- Carries the upper magnet row of a U-shaped linear motor track and closes its magnetic circuit.
- Datum: mid-length; y = 0 on the screw row; z = 0 on the spacer's top.
- Twenty magnets, 14 × 60 × 4.5 mm, at 16 mm pitch, from y −13 to −73. Their free faces lie at z −4. They are glued in from the open −y side after the track is closed.
- The spacer covers y ±7. Under it a plate has M4 threads at x ±32, ±96 and ±152.
- 4 mm dowels stand 4.9 mm above the spacer at x ±140. Their distance may be 0.1 mm out.
- M5 cap screws, heads 8.5 mm wide, go in later and bear on the spacer at x 0, ±64 and ±128.
- The magnets pull with 3.0 kN toward −z. The free edge may move 0.1 mm.
- A carriage passes at z 13.4.
- Dry room; 400 a year.

The magnetic circuit asks for iron, so this is S235 flat bar, sawn, milled, ground flat and nickel plated against rust.

Stiffness sets the thickness. The plate is 7.6 mm thick, or 7.1 mm under the magnets, and 66 mm of it stands free of the spacer. With I = 320 × 7.1³/12 = 9,540 mm⁴, the 3.0 kN bends the edge by about 0.06 mm.

Each magnet has a seat 14.2 mm wide and 0.5 mm deep, open to the front so that it can be pushed in. The 4.5 mm round corners at the back stop it, and 1.8 mm ribs keep the pitch.

The M4 screws are countersunk flush. Holes of 9.5 mm let the M5 heads through to the spacer, so a closed track can be screwed down. One dowel hole is 4.03 mm and places the plate. The other is 4.3 mm and only stops it turning, which allows for the dowels' distance.

The part in build123d (millimetres):

```python
"""Lower top yoke."""

from types import SimpleNamespace
from build123d import *

LOWER = SimpleNamespace(
    name="Lower", joint="y", base_l=676, stroke=304, at=50, force=145, module_l=320, guard_l=608, guard_screws=5,
    switches=((-300, 1), (-277, -1), (284, 1)), clips=(-220, 10, 252),  # a switch: its place, and the way its ears point
    chain_r=40, chain_z=4, floor_z=0, floor_ties=(),
    carriage_l=272, block_span=192, flags=(-132, 117), box_x=-109, holder_x=17, links=17, anchor_x=6, lead_clips=(44, -32, -96),
    forcer_l=258, coils=9, head_x=112, flag="Long flag", tie="Wide cable tie", tie_span=36,
)
CLEAR = {3: 3.4, 4: 4.5, 5: 5.5, 6: 6.5, 8: 9}
CBORE = {3: 6, 4: 8, 5: 9.5, 6: 11, 8: 14}
CSK_HEAD = {3: (6.72, 2), 4: (8.96, 2.5)}  # diameter, key
LEAD_IN = 0.3
DOWEL_SLIP = 0.03
DOWEL_TIGHT = 0.03
TRACK_W = 80
YOKE_T = 7.6
SPACER_W = 14
POLE = 16
MAGNET_W = 14
MAGNET_L = 60
NEST_DEPTH, NEST_PLAY, NEST_R = 0.5, 0.2, 4.5  # each magnet's seat, open to the front; its round corners are the stop
NEST_L = MAGNET_L + NEST_R - 0.5
TRACK_PITCH = 64
YOKE_SCREW_END = 8
YOKE_PIN_END = 20
YOKE_PIN_D = 4
YOKE_PIN_PLAYS = (DOWEL_SLIP, 0.3)  # in spacer and top yoke: the first dowel places them, the second only keeps them from turning


def row(pitch, count):
    return [(i - (count - 1) / 2) * pitch for i in range(count)]


def pair(span):
    return row(span, 2)


def grid(xs, ys):
    return [(x, y) for x in xs for y in ys]


def module_holes(stage):
    return row(TRACK_PITCH, stage.module_l // TRACK_PITCH)


def yoke_screws(stage):
    return sorted(row(TRACK_PITCH, stage.module_l // TRACK_PITCH - 1) + pair(stage.module_l - 2 * YOKE_SCREW_END))


def magnet_places(stage):
    return row(POLE, stage.module_l // POLE)


def yoke_pins(stage):
    return pair(stage.module_l - 2 * YOKE_PIN_END)


def level(points, z):
    return Locations(*[(x, y, z) for x, y in points])


stage = LOWER
top = True

with BuildPart() as part:
    with Locations((0, SPACER_W / 2, 0)):
        Box(stage.module_l, TRACK_W, YOKE_T, align=(Align.CENTER, Align.MAX, Align.MIN))
    with BuildSketch(Plane.XY.offset(0 if top else YOKE_T - NEST_DEPTH)):
        with Locations(*grid(magnet_places(stage), [SPACER_W / 2 - TRACK_W])):
            RectangleRounded(MAGNET_W + NEST_PLAY, 2 * NEST_L, NEST_R)
    extrude(amount=NEST_DEPTH, mode=Mode.SUBTRACT)
    with level(grid(module_holes(stage), [0]), YOKE_T):
        Hole((CBORE if top else CLEAR)[5] / 2)
    with level(grid(yoke_screws(stage), [0]), YOKE_T):
        if top:
            CounterSinkHole(CLEAR[4] / 2, CSK_HEAD[4][0] / 2, counter_sink_angle=90)
        else:
            Hole(4 / 2)
    for x, play in zip(yoke_pins(stage), YOKE_PIN_PLAYS):
        with Locations((x, 0, YOKE_T)):
            CounterSinkHole((YOKE_PIN_D + (play if top else -DOWEL_TIGHT)) / 2, YOKE_PIN_D / 2 + LEAD_IN, counter_sink_angle=90)

result = part.part
```
